This is the base of a belt-driven slide that carries 14 kg at 800 mm/s on a benchtop machine. We need 600 a year.

Datum: slide centre line x = 0, front of its housing y = 0, deck top z = 0.

- It lies on a 10 mm aluminium deck that can be tapped. Under each of the rail's screws the deck has a spot 5 mm wide and 1 mm deep, which clears the screw's tip.
- A guide rail 42 mm wide and 440 mm long sits at z = 5, centred on x = -12.5, y = 270. It has two rows of M4 screws, 23 mm apart at 40 mm pitch. The rail must lie straight.
- A 15 mm wide belt loop is centred on x = 31.2 and reaches 12.3 mm either side, its lower edge at z = 5.65. Its idler at y = 37 sits in a fork 16 mm wide that stands on the deck and slides along y. The 26 mm pulley at y = 502 comes up from below.
- The carriage passes at z = 6.5 outside x = ±43.5.
- Two end stops, two end blocks and a home switch stand on it. Each stop has two M4 screws, at x = -13 and -1, with the stops at y = 33 and 507. Each end block has two M4 screws, at x = ±18, with the blocks at y = 7 and 528. The switch has two M3 screws, at x = -42.75 and -33.75, y = 31, and its lead goes down through bed and deck at x = -38.25, y = 38.
- The housing is 118 mm wide, with 531 mm between its end plates.

The rail needs a flat seat and a straight edge, so I cut the blank from thicker 6061 plate and mill it in one clamping. Facing it to 5 mm leaves a shoulder 1 mm high and 440 mm long, against which the rail is pushed.

Twenty-two M4 threads hold the rail and use the full 5 mm thickness. Six M5 screws fix the bed to the deck. They are countersunk because the carriage passes only 1.5 mm above them.

Under the belt I mill a channel 29 mm wide and 2.5 mm deep. The belt then has 3.15 mm of room instead of 0.65 mm. A 30 mm hole passes the pulley. At the front, a 16.2 mm slot guides the idler's fork while the belt is tightened.

Threads for stops, end blocks and switch are cut in the same clamping, so everything on the slide shares one reference.

CAD program (CadQuery, mm):

```python
"""Y bed. Faced, with a shoulder that the rail is pushed against."""

import math
import cadquery as cq

Y_STROKE = 300
Y_AHEAD = 10
BASE_D = 590
BELT_PITCH = 3
TEETH = 24
BELT_BACK = 0.8
PITCH_R = TEETH * BELT_PITCH / (2 * math.pi)
YOKE_W = 16
YOKE_BACK = (-22, -14.5)
FLAG_HOLE = 8.5
SWITCH_FOOT = 7
SWITCH_PITCH = 9
PAD = (42, 9, 18)
OVERRUN = 1
WIDE15 = dict(w=42, pitch=40, rows=(-11.5, 11.5))
SEAT_DEPTH = 1
Y_FRONT = 55
Y_W = 118
Y_PLATE_T = 2
Y_L = BASE_D - Y_FRONT
BED_T, END_BLOCK, END_SCREW_X = 5, (104, 10, 16), 18
Y_RAIL_X = -12.5
Y_RAIL_L = 440
Y_IDLER = 37
Y_CENTRES = 465
SADDLE_Y = 130
SADDLE_L = 120
SADDLE_LEG = (43.5, 50)
Y_STOP = (PAD[0], 16, 21)
Y_STOP_X = -7
Y_STOP_SCREW_X = 6
Y_RAIL_Y, Y_BELT_X = SADDLE_Y - Y_AHEAD + Y_STROKE / 2, SADDLE_LEG[0] - PITCH_R - BELT_BACK
BED_SCREW_X = (-52, 52)
BED_SCREW_Y = (90, 270, 440)
Y_SWITCH_Y = 38
BELT_ROOM = 14.5
BED_RELIEF = 2.5
CLEARANCE = {3: 3.4, 4: 4.5, 5: 5.5, 6: 6.6}


def pair(half, middle=0):
    return (middle - half, middle + half)


def grid(xs, ys):
    """All points with these coordinates."""
    return [(x, y) for x in xs for y in ys]


def slab(x, y, z):
    """A block between three pairs of coordinates."""
    size = (x[1] - x[0], y[1] - y[0], z[1] - z[0])
    return cq.Workplane("XY").box(*size, centered=False).translate((x[0], y[0], z[0]))


def rail_holes(guide, length):
    """Along and across a rail, from its middle."""
    count = int((length - 12) // guide["pitch"]) + 1
    return [((k - (count - 1) / 2) * guide["pitch"], row) for k in range(count) for row in guide["rows"]]


BED_SCREWS = grid(BED_SCREW_X, BED_SCREW_Y)
END_BLOCK_Y = (Y_PLATE_T + END_BLOCK[1] / 2, Y_L - Y_PLATE_T - END_BLOCK[1] / 2)
Y_RAIL_SCREWS = [(Y_RAIL_X + c, Y_RAIL_Y + a) for a, c in rail_holes(WIDE15, Y_RAIL_L)]
Y_STOP_Y = pair((Y_STROKE + SADDLE_L + Y_STOP[1]) / 2 + OVERRUN + PAD[2], Y_RAIL_Y)
Y_STOP_SCREWS = grid(pair(Y_STOP_SCREW_X, Y_STOP_X), Y_STOP_Y)
Y_FLAG_X = -sum(SADDLE_LEG) / 2 + FLAG_HOLE
Y_SWITCH_SCREWS = grid(pair(SWITCH_PITCH / 2, Y_FLAG_X), [Y_SWITCH_Y - SWITCH_FOOT])

through = (0, BED_T)
belt_x = pair(BELT_ROOM, Y_BELT_X)
idler_room = slab(belt_x, (Y_IDLER - 16, Y_IDLER + 17), through).edges("|Z").fillet(4)  # room for the idler
yoke_slot = (
    slab(pair(YOKE_W / 2 + 0.1, Y_BELT_X), (Y_IDLER + YOKE_BACK[0] - 3, Y_IDLER), through)
    .edges("|Z")
    .fillet(2.1)
)  # guides its yoke
pulley_room = cq.Workplane("XY").center(Y_BELT_X, Y_IDLER + Y_CENTRES).circle(30 / 2).extrude(BED_T)
belt_room = slab(belt_x, (Y_IDLER, Y_IDLER + Y_CENTRES), (BED_T - BED_RELIEF, BED_T))  # room under the belt

edge = Y_RAIL_X - WIDE15["w"] / 2
shoulder = slab((edge - 4, edge), pair(Y_RAIL_L / 2, Y_RAIL_Y), (BED_T, BED_T + SEAT_DEPTH))

bed = (
    slab(pair(Y_W / 2), (Y_PLATE_T, Y_L - Y_PLATE_T), through)
    .cut(idler_room)
    .cut(yoke_slot)
    .cut(pulley_room)
    .union(shoulder)
    .cut(belt_room)
)

top = cq.Workplane("XY", origin=(0, 0, BED_T))
result = (
    bed.copyWorkplane(top)
    .pushPoints(BED_SCREWS)
    .cskHole(CLEARANCE[5], 2.24 * 5, 90)
    .pushPoints(Y_RAIL_SCREWS + Y_STOP_SCREWS + grid(pair(END_SCREW_X), END_BLOCK_Y))
    .hole(4)
    .pushPoints(Y_SWITCH_SCREWS)
    .hole(3)
    .pushPoints([(Y_FLAG_X, Y_SWITCH_Y)])
    .hole(6)
)
```
